A prosthetic hand's middle finger needs a stiff core that turns with the toothed sector beside it. Origin: finger axis; y toward the palm side, z from the wrist toward the knuckles; angles from y toward z.

- Lies flat against the sector's face, on a common 6 mm axle.
- Two M3 screws come through the sector at radius 13.5, −28° and +14°, and reach 4.35 mm beyond its face. There is no access for nuts.
- A 4 mm dowel midway between them reaches 3.35 mm beyond that face and carries the torque.
- The printed fingertip is glued on. Its slot, 7.2 × 5.2 mm, starts round (18, 20), rises 6° and ends round a centre 29.5 mm further on.
- If the hand is forced open, this finger may take 260 N at its tip, 65 mm from the axis.
- Mass counts.
- 200 a year, for indoor and outdoor wear under a glove.

Everything this finger touches lies in one plane, so a flat plate will do. It is cut by laser from 5 mm 7075-T6, which suits the 5.2 mm slot and leaves room for glue. The holes are then drilled, reamed and tapped in a jig, since a laser edge is too rough for a dowel.

The two screw holes are tapped M3 in the plate itself: 4.35 mm of thread, no nuts. Axle and dowel holes have a small lead-in on the sector's side, because both enter from there.

The blade is 7 mm wide. At its root the forced load gives 260 N × 47 mm / 41 mm³ = 300 MPa, within 7075's yield of about 500. A 7 mm radius surrounds the axle, and the outline runs from there round the screws into the blade with rounded inner corners.

CAD program (CadQuery, mm):

```python
"""Middle finger. Its x and y are the brief's y and z; z = 0 is the face that lies on the sector."""

import math
import cadquery as cq

LEAD_IN = 0.3
AXLE_D = 6
PLATE_THICK = 5
HUB_R = 7
BRIDGE_R = 13.5
BRIDGE_ANGLES = [-28, 14]
BRIDGE_LOBE_R = 3.8
BRIDGE_DOWEL_D = 4
BLADE_ROOT, BLADE_RISE, BLADE_LONG, BLADE_WIDE = (18, 20), 6, 29.5, 7  # from the finger axis


def toward(origin, distance, angle):
    return origin[0] + distance * math.cos(math.radians(angle)), origin[1] + distance * math.sin(math.radians(angle))


BRIDGE_HOLES = [toward((0, 0), BRIDGE_R, angle) for angle in BRIDGE_ANGLES]
BRIDGE_DOWEL_AT = tuple((a + b) / 2 for a, b in zip(*BRIDGE_HOLES))


def belt(*wheels):
    """The outline of a belt that runs anticlockwise round wheels of (x, y, radius); a negative radius presses from outside."""
    runs = []
    for (x0, y0, r0), (x1, y1, r1) in zip(wheels, [*wheels[1:], wheels[0]]):
        out = math.degrees(math.atan2(y1 - y0, x1 - x0) - math.acos((r0 - r1) / math.hypot(x1 - x0, y1 - y0)))
        runs.append((toward((x0, y0), r0, out), toward((x1, y1), r1, out)))
    outline = cq.Workplane("XY").moveTo(*runs[0][0])
    for (_, end), (following, _) in zip(runs, [*runs[1:], runs[0]]):
        outline = outline.lineTo(*end).tangentArcPoint(following, relative=False)
    return outline.close()


def locating_holes(body):
    """For the axle and the dowel, which both come from below."""
    for spot, diameter in (((0, 0), AXLE_D), (BRIDGE_DOWEL_AT, BRIDGE_DOWEL_D)):
        body = body.faces("<Z").workplane(origin=(*spot, 0)).cskHole(diameter, diameter + 2 * LEAD_IN, 90)
    return body


def on_blade(along, across=0.0):
    return toward(toward(BLADE_ROOT, along, BLADE_RISE), across, BLADE_RISE + 90)


def finger_outline():
    r = BLADE_WIDE / 2
    return belt(
        (0, 0, HUB_R),
        *((*hole, BRIDGE_LOBE_R) for hole in BRIDGE_HOLES),
        (*on_blade(0, -r - 3.5), -3.5),
        (*on_blade(BLADE_LONG), r),
        (*on_blade(-4, r - 9), 9),
    )


finger = locating_holes(finger_outline().extrude(PLATE_THICK))
finger = finger.faces(">Z").workplane(origin=(0, 0, 0)).pushPoints(BRIDGE_HOLES).hole(3)

result = finger
```
